Mains leads leave a cartridge heater at the underside of a moving mould and continue in a flexible 5 mm loom. The loom drags at every stroke, and none of that pull may reach the heater's leads.

What the clamp has to suit, measured from the heater's M4 retaining screw:

- heater axis 9 mm away;
- loom running straight away from the mould, its axis 10 to 11 mm from the screw;
- a soft sleeve round the loom, 9 mm outside, which may be squeezed oval;
- no additional hole in the mould;
- 210 °C at the seat.

Each machine has two, so 20 a year.

No new hole is allowed, so the clamp shares the heater's retaining screw. A flat tab with a 4.5 mm hole goes under its head. A leg turns up 6 mm from the screw and carries two wings that curl round the loom's sleeve.

I cut it by laser from 1 mm 304 and bend it. That sheet stands the heat and is still soft enough to pinch with pliers. The leg narrows to 3 mm just below the wings, so that they can curl freely.

The wings are 6 mm high and close to an oval 7 × 10 mm inside, which squeezes the 9 mm sleeve enough to grip without cutting it. The model shows them pinched shut, with a 3 mm gap left on the outer side. The sleeve can't pass that gap, so the clamp is supplied with its wings bent only to a U, 10 mm wide inside and open on that side; they are pinched shut once the loom lies in it. The loom's axis comes out 10.5 mm from the screw.

The model, in build123d:

```python
"""Lead clamp, drawn upside down, with its wings pinched shut round the loom's sleeve.

The retaining screw's axis is x = y = 0, and the tab's seat is z = 0; x runs toward the loom, z away from the mould, which is downward in the machine.
"""

import math
from build123d import *

SIDES = (-1, 1)  # the clamp's two sides, along y
CLEAR = {3: 3.4, 4: 4.5, 5: 5.5, 6: 6.6}
GRIP_T, GRIP_W, GRIP_LEG, GRIP_FLAT, GRIP_R, GRIP_WAIST, GRIP_WINGS = 1, 9, 6, 3, 3.5, 5.5, (7, 13)  # the clamp's sizes; the wings' are from z, to z
ON_TOP, FROM_TOP = (Align.CENTER, Align.CENTER, Align.MIN), (Align.CENTER, Align.CENTER, Align.MAX)


def path(corners, origin=(0, 0), closed=True):
    """A line through corners (x, y), or (x, y, radius) where one is rounded."""
    points, turns, edges = [Vector(c[0] - origin[0], c[1] - origin[1]) for c in corners], [], []
    for k, (here, corner) in enumerate(zip(points, corners)):
        back, ahead = (points[k - 1] - here).normalized(), (points[(k + 1) % len(points)] - here).normalized()
        radius, half = (*corner, 0)[2], math.radians(back.get_angle(ahead)) / 2
        if radius:
            run = radius / math.tan(half)
            turns.append([here + back * run, here + (back + ahead).normalized() * (radius / math.sin(half) - radius), here + ahead * run])
        else:
            turns.append([here])
    for turn, following in zip(turns, turns[1:] + turns[:closed]):
        if len(turn) == 3:
            edges.append(Edge.make_three_point_arc(*turn))
        if (following[0] - turn[-1]).length > 1e-6:
            edges.append(Edge.make_line(turn[-1], following[0]))
    return Wire(edges)


def outline(corners, origin=(0, 0)):
    return Face(path(corners, origin))


def drill(d, depth):
    """A hole into the face, at each place that is open."""
    Cylinder(d / 2, depth, align=FROM_TOP, mode=Mode.SUBTRACT)


low, top = GRIP_WINGS
with BuildPart() as clamp:
    with BuildSketch(Plane.XZ):
        add(outline([(-GRIP_W / 2, 0), (GRIP_LEG + GRIP_T, 0, 2 * GRIP_T), (GRIP_LEG + GRIP_T, top), (GRIP_LEG, top), (GRIP_LEG, GRIP_T, GRIP_T), (-GRIP_W / 2, GRIP_T)]))
    extrude(amount=GRIP_W / 2, both=True)
    with Locations(*[(GRIP_LEG, s * (GRIP_FLAT + GRIP_W) / 2, GRIP_WAIST) for s in SIDES]):
        Box(4 * GRIP_T, GRIP_W, top, align=ON_TOP, mode=Mode.SUBTRACT)
    with BuildSketch(Plane.XY.offset(low)):
        with Locations((GRIP_LEG + GRIP_T + GRIP_R, 0)):
            SlotCenterToCenter(GRIP_FLAT, 2 * (GRIP_R + GRIP_T), rotation=90)
            SlotCenterToCenter(GRIP_FLAT, 2 * GRIP_R, rotation=90, mode=Mode.SUBTRACT)
            Rectangle(GRIP_W, GRIP_FLAT, align=(Align.MIN, Align.CENTER), mode=Mode.SUBTRACT)
    extrude(amount=top - low)
    with Locations((0, 0, GRIP_T)):
        drill(CLEAR[4], GRIP_T)

result = clamp.part
```
